- One of two swinging blades on a drone rotor that turns anticlockwise, seen from above.
- Datum: pivot axis, x toward the tip, y toward the leading edge. The rotor's axis is at x = -38 and the rotor is 1,092 mm across.
- Pivot: a sleeve 15 mm across and 16 mm long between two flat faces. It also holds two 1 mm friction washers, 32 mm across, and a wave washer that works at about 0.9 mm.
- A 2 mm aluminium plate sits inside the root at mid-height, x = -14 to 46, y = ±14. It has a 15.25 mm hole at the pivot and 4 mm holes at (21, 2) and (32, 2).
- Lift per blade: 63 N at 2,350 rpm, 119 N at 3,200 rpm.
- Damp, 40 °C, fertiliser.
- 8,000 a year, and a spare that dealers sell.

At 8,000 a year, and as a cheap spare, the blade is injection moulded in glass-filled nylon round its plate. Laid-up carbon would be stiffer but costs hand work on every blade.

The eye is 13.1 mm high: 16 less two washers leaves 0.9 mm for the spring. At 34 mm across it keeps 9.4 mm of wall round the pivot. A flat behind it, where the wall is 8.8 mm, takes a wide gate, so the thick root packs well.

The blade is widest, 88 mm, at x = 125 and narrows to 21 mm at the tip. Pitch falls from 18° to 7° as the speed rises. Thickness goes from 6.2 to 2.2 mm, because mass at the tip costs most: 0.033 kg m × (335 rad/s)² is already 3.7 kN.

The neck's section is about 250 mm², so the pull alone gives 15 MPa. With bending I estimate 32 MPa at full thrust, and flutter only above 3,900 rpm. Both need testing on warm, damp blades.

The part in CadQuery (millimetres):

```python
"""Anticlockwise blade. Estimates, still to be tested: warm and damp it doesn't flutter below 3900 rpm, and its neck bears 18 MPa in hover and 32 at full thrust, without the plate's help."""

import math
import cadquery as cq

EYE_D = 34
EYE_H = 13.1
PIVOT_D = 15
PIVOT_PLAY = 0.25
BLADE_ROWS = [(8, 13, -14, 0, 12.4), (28, 17, -19, 3, 10), (52, 25, -35, 11, 6.3), (85, 33, -51, 18, 6.2), (125, 34, -54, 16.5, 6.2),
              (180, 31, -44, 14, 6.2), (250, 26, -31, 11.5, 5.8), (335, 21, -21, 9.5, 4.8), (425, 16, -15, 8, 3.6), (508, 9, -12, 7, 2.2)]


def tan(angle):
    return math.tan(math.radians(angle))


BLADE_CAMBER, BLADE_EDGE, BLADE_CONE = 0.04, 0.9, 14
GATE_LAND = 0.6 - EYE_D / 2  # a flat behind the eye, for the wide gate through which the root is packed
ROOT_PLATE = [(-14, -14, 13.9), (8, -14, 8), (14, -7.5, 5), (34, -7.5, 6), (46, -1, 3), (46, 5, 3), (39, 11.5, 5), (13, 11.5, 8), (5, 14, 8), (-14, 14, 13.9)]
ROOT_PLATE_T, ROOT_PLATE_HOLES = 2, [(0, 0, PIVOT_D + PIVOT_PLAY), (21, 2, 4), (32, 2, 4)]
BLADE_STATIONS = range(BLADE_ROWS[0][0], BLADE_ROWS[-1][0] + 1, 20)
CHORD_STEPS = (0, 0.06, 0.18, 0.36, 0.58, 0.8, 1)


def blade_row(x):
    """A section between the given ones, on curves that never overshoot them."""
    steps = list(zip(BLADE_ROWS, BLADE_ROWS[1:]))
    rates = [[(v - u) / (b[0] - a[0]) for u, v in zip(a, b)] for a, b in steps]
    slopes = [rates[0], *([2 * p * q / (p + q) if p * q > 0 else 0 for p, q in zip(a, b)] for a, b in zip(rates, rates[1:])), rates[-1]]
    k = sum(x > b[0] for _, b in steps[:-1])
    (a, b), h = steps[k], steps[k][1][0] - steps[k][0][0]
    t = (x - a[0]) / h
    return [(1 + 2 * t) * (1 - t) ** 2 * u + t * (1 - t) ** 2 * h * p + t * t * (3 - 2 * t) * v + t * t * (t - 1) * h * q for u, v, p, q in zip(a, b, slopes[k], slopes[k + 1])]


def blade_line(station, face):
    """Points from the leading to the trailing edge on the upper (1) or lower (-1) face, or on the camber line (0)."""
    x, lead, trail, pitch, thick = blade_row(station)
    camber, rise = BLADE_CAMBER * math.tanh(x / 60) * (lead - trail), BLADE_CONE * (x / BLADE_ROWS[-1][0]) ** 2
    spots = []
    for t in CHORD_STEPS:
        y, fullness = lead + (trail - lead) * t, math.sin(math.pi * t**0.62)
        spots.append(cq.Vector(x, y, rise + y * tan(pitch) + camber * (4 * t * (1 - t) - 0.8) + face * (BLADE_EDGE + (thick - BLADE_EDGE) * fullness) / 2))
    return spots


def blade_section(station):
    upper, lower = blade_line(station, 1), blade_line(station, -1)
    curves = [cq.Edge.makeSpline(spots, parameters=list(CHORD_STEPS)) for spots in (upper, lower)]
    return cq.Wire.assembleEdges([curves[0], cq.Edge.makeLine(upper[-1], lower[-1]), curves[1], cq.Edge.makeLine(lower[0], upper[0])])


def make_root_plate():
    base = cq.Workplane("XY", origin=(0, 0, -ROOT_PLATE_T / 2))
    plate = base.polyline([(x, y) for x, y, _ in ROOT_PLATE]).close().extrude(ROOT_PLATE_T)
    for x, y, r in ROOT_PLATE:
        plate = plate.edges(cq.selectors.NearestToPointSelector((x, y, 0))).fillet(r)
    for x, y, d in ROOT_PLATE_HOLES:
        plate = plate.cut(cq.Workplane("XY", origin=(x, y, 0)).cylinder(ROOT_PLATE_T, d / 2))
    return plate


def blade_blank():
    blade = cq.Workplane(obj=cq.Solid.makeLoft([blade_section(station) for station in BLADE_STATIONS]))
    eye = (
        cq.Workplane("XZ")
        .polyline([(0, -EYE_H / 2), (EYE_D / 2 - 0.15, -EYE_H / 2), (EYE_D / 2, 0), (EYE_D / 2 - 0.15, EYE_H / 2), (0, EYE_H / 2)])
        .close()
        .revolve(360, (0, 0, 0), (0, 1, 0))
    )
    gate = (
        cq.Workplane("XZ")
        .polyline([(GATE_LAND, 0), (GATE_LAND + 0.1, EYE_H), (-EYE_D, EYE_H), (-EYE_D, -EYE_H), (GATE_LAND + 0.1, -EYE_H)])
        .close()
        .extrude(10, both=True)
    )
    return blade.union(eye).cut(gate)


pivot = cq.Workplane("XY").cylinder(EYE_H, (PIVOT_D + PIVOT_PLAY) / 2)
result = blade_blank().cut(pivot).cut(make_root_plate())
```
